- Armoured cover over the back of a toy robot's right hand.
- Datum: x outward from the hand's middle plane; z toward the fingertips from the forearm cuff's edge; y across the four fingers, in mm.
- The hand is 30 wide in y. Its back is about 9 out at the knuckles. The thumb is on the -y side and springs from the palm side.
- The hand has two holes, 2.7 across and open down to x = 7.2, at y = 7 either side and z = 4.
- The cuff's inner face is 15.2 out. Behind its edge there is free depth of 5. The cuff is closed after hand and guard are together.
- Load: a 20 N push on the hand from any side, and drops.
- It must not come off in a child's hands.
- 100,000 a year.

Because the cuff closes last, it can hold the guard's near end. The guard carries a tongue, 1.3 mm thick and 12 mm wide, that reaches 4 mm under the cuff. Once the forearm is screwed shut, that end cannot lift.

The tongue alone does not hold the finger end. With free room under it, it would tip, and a child could pry the finger end up by over 2 mm; the pegs are only about 1.5 mm deep in the hand, and with some 0.5 mm of give they would spring out and the guard would come off. So the tongue has a cross rib under it at the cuff's edge, 11 mm wide and 1 mm thick, that reaches about 5 mm down and bears on the hand's back. And both pegs are fixed in their holes with ABS solvent cement; the hand is ABS too. I take a bodied cement, which fills the 0.05 mm round each peg. The rib's foot slants as the hand's back does, and meets it before the pegs reach the floor of their holes. The guard must be pressed down on the rib until the cement grips, since a gap there would leave the pegs to bend. A 20 N pull at the finger end, 19 mm from the rib, then puts 95 N on the pegs, 4 mm from it. Over 24 mm² of bond that is about 4 MPa, which a cemented ABS joint bears. Without the rib the pegs would take the pull in bending, at nearly 90 MPa, and snap.

Two 2.6 mm pegs in the hand's holes stop it sliding. Each has a 4.4 mm shoulder that stands near the hand's back, so a blow does not bend the shell far. In shear, 20 N over two pegs is about 2 MPa.

I mould it in blue ABS with a 1.4 mm wall, drawn outward from the hand. Tongue, rib and pegs lie so that no slide is needed.

The shell wraps the hand's edges. On the thumb side it reaches deep toward the palm, with a cut-out where the thumb passes; on the other side it stops short. Four studs over the knuckles and a small ridge at the thumb are decoration.

The part in CadQuery (millimetres):

```python
"""Right hand guard.

The cuff's edge is at z = -43 here, and the fingertips lie toward -z. The left guard is drawn first, outward along +x; the last lines mirror it, so that outward is -x on the right one."""

import math
import cadquery as cq


def tan(degrees):
    return math.tan(math.radians(degrees))


DRAFT = 0.75  # bosses, ribs and cut edges
SKIN_DRAFT = 2.5  # sculpted faces, at their parting
PEG_D = 2.6
GUARD_BASE = -13
GUARD_ROWS = [(-62, (-17, 6), (-13, 10), (13, 10), (17, 6)), (-56, (-17.6, 7.5), (-12.5, 12.4), (12.5, 12.4), (17.6, 7.5)), (-48, (-17.4, 8.5), (-11, 14.6), (11, 14.6), (17.4, 8.5)), (-43.3, (-17.2, 8.5), (-10, 15), (10, 15), (17.2, 8.5))]
GUARD_PEGS = [(-7, -47), (7, -47)]  # cemented into the hand
GUARD_TONGUE = (13.7, 15, 6, -39)  # the cuff shuts over it: x from, to; half width; z of its end
GUARD_RIB = (5.5, -43, -42, 8.6, 8.46)  # under the tongue: half width; z from, to; x of its foot on the thumb's side and on the other, as the hand's back slants
GUARD_FACETS = [(GUARD_BASE + 0.3, [(-17, -43.6), (-20, -46.4), (-17.2, -50.2)]), (6, [(-15.6, -47), (-17, -50), (-15.6, -54)])]  # x, then (y, z): a ridge from the thumb


def rod(at, d, start, end, draft=0.0):
    """A round boss along x: d across at its start, growing by the draft toward its end."""
    height = abs(end - start)
    place = cq.Vector(start, *at), cq.Vector(math.copysign(1, end - start), 0, 0)
    if not draft:
        return cq.Solid.makeCylinder(d / 2, height, *place)
    return cq.Solid.makeCone(d / 2, d / 2 + height * tan(draft), height, *place)


def slab(y0, y1, z0, z1, start, end, draft=DRAFT):
    """A rib, pad or window along x: the rectangle at its start, growing by the draft toward its end."""
    grow = 2 * abs(end - start) * tan(draft)
    return (
        cq.Workplane("YZ", origin=(start, (y0 + y1) / 2, (z0 + z1) / 2))
        .rect(y1 - y0, z1 - z0)
        .workplane(offset=end - start)
        .rect(y1 - y0 + grow, z1 - z0 + grow)
        .loft(ruled=True)
    )


def even(rows):
    """Rows at even steps, on curves that pass through the given ones and never overshoot them."""
    steps = [math.hypot(b[0] - a[0], max(abs(v - u) for u, v in zip(a[1:], b[1:]))) for a, b in zip(rows, rows[1:])]
    rates = [[(v - u) / h for u, v in zip(a, b)] for a, b, h in zip(rows, rows[1:], steps)]
    slopes = [rates[0], *([2 * p * q / (p + q) if p * q > 0 else 0 for p, q in zip(a, b)] for a, b in zip(rates, rates[1:])), rates[-1]]
    out, count = [], 2 * len(rows) + 2
    for i in range(count):
        s, k = i * sum(steps) / (count - 1), 0
        while k < len(steps) - 1 and s > steps[k]:
            s, k = s - steps[k], k + 1
        t, h = s / steps[k], steps[k]
        out.append([(1 + 2 * t) * (1 - t) ** 2 * a + t * (1 - t) ** 2 * h * p + t * t * (3 - 2 * t) * b + t * t * (t - 1) * h * q for a, b, p, q in zip(rows[k], rows[k + 1], slopes[k], slopes[k + 1])])
    return out


def table(off, past):
    """The rows moved out by "off" square to the skin, and lengthened at each end."""
    spans = [(s, min(u for u, _ in c), max(u for u, _ in c), max(h - GUARD_BASE for _, h in c)) for s, *c in GUARD_ROWS]
    flat = []
    for k, (s, *corners) in enumerate(GUARD_ROWS):
        a, b, (_, u0, u1, top) = spans[max(k - 1, 0)], spans[min(k + 1, len(spans) - 1)], spans[k]
        d0, d1, dh = (off * math.hypot(1, (b[i] - a[i]) / (b[0] - a[0])) for i in (1, 2, 3))
        wide, high = 1 + (d0 + d1) / (u1 - u0), 1 + dh / top
        flat.append([s, *(v for u, h in corners for v in ((u0 + u1 + d1 - d0) / 2 + (u - (u0 + u1) / 2) * wide, (h - GUARD_BASE) * high))])
    flat[0][0] -= past
    flat[-1][0] += past
    return even(flat)


def smooth(poles):
    """The even cubic B-spline with these poles, drawn through its knots."""
    p = poles
    knots = [
        p[0],
        (p[1] * 3 + p[2] * 7 + p[3] * 2) * (1 / 12),
        *((a + b * 4 + c) * (1 / 6) for a, b, c in zip(p[2:-4], p[3:-3], p[4:-2])),
        (p[-4] * 2 + p[-3] * 7 + p[-2] * 3) * (1 / 12),
        p[-1],
    ]
    tangents = [(p[1] - p[0]) * 3, (p[-1] - p[-2]) * 3]
    return cq.Edge.makeSpline(knots, tangents=tangents, parameters=[float(i) for i in range(len(knots))], scale=False)


def section(row, lean, reach, crease=3):
    """The outline at one row; crease: the length over which the corners are rounded."""
    s, corners = row[0], list(zip(row[1::2], row[2::2]))
    out = tan(SKIN_DRAFT)
    corners = [(corners[0][0] - out * abs(corners[0][1]), 0), *corners, (corners[-1][0] + out * abs(corners[-1][1]), 0)]

    def place(u, h):
        return cq.Vector(h + GUARD_BASE, u, s + lean * h)

    def near(p, q):
        return p + (q - p) * min(crease / (q - p).Length, 0.4)

    points = [place(*c) for c in corners]
    poles = [points[0], *(q for a, p, b in zip(points, points[1:], points[2:]) for q in (near(p, a), p, near(p, b))), points[-1]]
    base = [points[-1], *([place(corners[k][0], -reach) for k in (-1, 0)] if reach else []), points[0]]
    return cq.Wire.assembleEdges([smooth(poles), *(cq.Edge.makeLine(a, b) for a, b in zip(base, base[1:]))])


def sculpted(off=0.0, past=0.0):
    """The body, grown by "off"; it reaches so far past its ends and its parting. Both end faces lean in, for draft."""
    rows = table(off, past)
    first, last = rows[0][0], rows[-1][0]
    return cq.Solid.makeLoft([section(r, tan(1.2) * (first + last - 2 * r[0]) / (last - first), past) for r in rows])


def skin(form, at):
    """The skin's height over a point."""
    line = cq.Edge.makeLine(cq.Vector(0, *at), cq.Vector(40, *at))
    return max(v.X for v in line.intersect(form).Vertices())


def make_left_hand_guard():
    form = sculpted()
    wall = 1.4
    inside, outside, wide, end = GUARD_TONGUE
    half, first, last, near, far = GUARD_RIB

    guard = cq.Workplane(obj=form)
    for y in (-9, -3, 3, 9):  # knuckle studs
        top = skin(form, (y, -54))
        guard = guard.union(rod((y, -54), 3.6, top - 1.2, top + 1.3, -14))
    facets = [cq.Wire.makePolygon([cq.Vector(x, y, z) for y, z in corners], close=True) for x, corners in GUARD_FACETS]
    guard = guard.union(cq.Solid.makeLoft(facets, True))
    guard = guard.cut(sculpted(-wall, 1.0))

    guard = guard.union(slab(-wide, wide, GUARD_ROWS[-1][0] - 1.2, end, inside, outside, -DRAFT))
    foot = (
        cq.Workplane("XY", origin=(0, 0, first - 1))
        .polyline([(near, -wide), (far, wide), (outside, wide), (outside, -wide)])
        .close()
        .extrude(last - first + 2)
    )
    guard = guard.union(slab(-half, half, first, last, far - 0.5, inside + 0.5).intersect(foot))  # stands on the hand's back, so that the tongue cannot tip

    thumb_side = (
        cq.Workplane("XZ")
        .polyline([(-15, -49), (-6, -57), (-1, -58), (4, -64), (-15, -64)])
        .close()
        .extrude(25)
    )
    guard = guard.cut(thumb_side).cut(slab(0, 25, -66, -40, 4, -15))

    for at in GUARD_PEGS:
        root = skin(form, at) - 0.8
        for d, tip, draft in ((PEG_D, 7.3, 0), (4.4, 9.2, DRAFT)):
            guard = guard.union(rod(at, d, root, tip, -draft))
    return guard


part = make_left_hand_guard()

result = part.mirror("YZ")
```
